We need the trailing arm that holds one drive wheel of a 57 kg indoor robot. Measure from the wheel's axis.

- Axle: 16 diameter with a flat 6 below its axis, gripped over 25 of its length. A flat cap, 25 x 52 x 10, closes on the flat from below with four M5 screws at 6.5 across and 14 along.
- Pivot: 10 pin, 135 ahead and 33 above, in two flanged bushes, 12 outside and 12 long, with 1 mm flanges. The fork is 27.2 wide inside.
- Guide: upright 12 post, 48 behind. A 26 coil spring stands on the arm round it, 44 above the axis.
- Stops: rubber faces on that post, 15 and 58 above the axis. The arm needs 14 of travel there each way.
- Room: the arm passes a base plate opening 62 long; the plate's top is 12 above the axis.

Load: 840 N up at the wheel, 39 outboard, and 8 N m of motor torque. 600 a year.

The flanges and 0.2 of end play leave 25 of width in the fork, so the whole arm is a 25 thick profile, milled from 6061-T6. At 600 a year a casting tool isn't worth having for so plain a shape.

A bar 22 high runs from the pivot to a lug 52 long, which at rest passes the 62 opening with 5 to spare at each end. The lug's groove is round above the axle and open below. Its foot ends 5.5 below the axis, so the cap meets the flat first and keeps a gap of 0.5.

Behind the lug the tail is 15 thick, which gives 14 of travel to each stop. With 840 N at the wheel the tail carries 620 N; 22 from the lug that makes 15 MPa. The wheel's overhang twists the bar with 840 × 39 = 33 N m, or 13 MPa of shear. The guide's hole is 15.5, because the arm's swing shifts it about 1.3 against the post.

CAD program (OpenSCAD, mm):

```openscad
/* Carrier. A trailing arm, with its origin on the wheel's axis. Its lug takes the motor's axle in a round groove, and the spring stands on its tail. */

$fn = 96;
eps = 0.01;

PITCH = 0.8; // M5

// The corners of a rectangle: front left, front right, rear left, rear right.
function four(x, y) = [[x, -y], [-x, -y], [x, y], [-x, y]];

THICK_T = 6;
BASE_Z = 76;
BASE_TOP = BASE_Z + THICK_T;
WHEEL_R = 70;
AXLE_D = 16;
AXLE_FLAT = 6;
CARRIER_W = 25;
CARRIER_H = 22;
CARRIER_LUG = 52;
CLAMP_GAP = 0.5;
CAP_SCREWS = four(6.5, 14);
PIVOT_Y = -135;
PIVOT_Z = 103;
BUSH_D = 12;
BUSH_CHAMFER = 0.4;
GUIDE_Y = 48;
GUIDE_HOLE = 15.5;
TAIL_STROKE = 14;
BUFFER_T = 3;
TAIL_Z = BASE_TOP + BUFFER_T + TAIL_STROKE;
CARRIER_TOP = PIVOT_Z + CARRIER_H / 2;

CARRIER_THREAD = 11;
CARRIER_DRILLED = 14;

nose = PIVOT_Y - CARRIER_H / 2;
end = GUIDE_Y + 15;
lug = CARRIER_LUG / 2;
foot = CLAMP_GAP - AXLE_FLAT;
top = CARRIER_TOP - WHEEL_R;
pivot = PIVOT_Z - WHEEL_R;
tail = TAIL_Z - WHEEL_R;

// The arm from the side, with the axle's groove open at the foot.
module side_profile() {
    difference() {
        polygon([
            [nose, top - CARRIER_H], [-lug, top - CARRIER_H],
            [-lug, foot], [lug, foot],
            [lug, tail], [end, tail],
            [end, top], [nose, top]
        ]);
        circle(d = AXLE_D);
        translate([-AXLE_D / 2, -AXLE_D])
            square(AXLE_D);
    }
}

// The bush's bore along z, chamfered at both ends.
module bush_bore() {
    r = BUSH_D / 2;
    w = CARRIER_W / 2;
    c = BUSH_CHAMFER;
    rotate_extrude()
        polygon([
            [0, -w - eps], [r + c + eps, -w - eps],
            [r, -w + c], [r, w - c],
            [r + c + eps, w + eps], [0, w + eps]
        ]);
}

// A threaded hole, with its drilled end beyond the thread.
module screw_hole() {
    translate([0, 0, -eps]) {
        cylinder(d = 5, h = CARRIER_THREAD + eps);
        cylinder(d = 5 - PITCH, h = CARRIER_DRILLED + eps);
    }
}

difference() {
    rotate([90, 0, 90])
        linear_extrude(CARRIER_W, center = true)
            side_profile();

    translate([0, PIVOT_Y, pivot])
        rotate([0, 90, 0])
            bush_bore();

    translate([0, GUIDE_Y, 0])
        cylinder(d = GUIDE_HOLE, h = top + eps);

    for (spot = CAP_SCREWS)
        translate([spot[0], spot[1], foot])
            screw_hole();
}
```
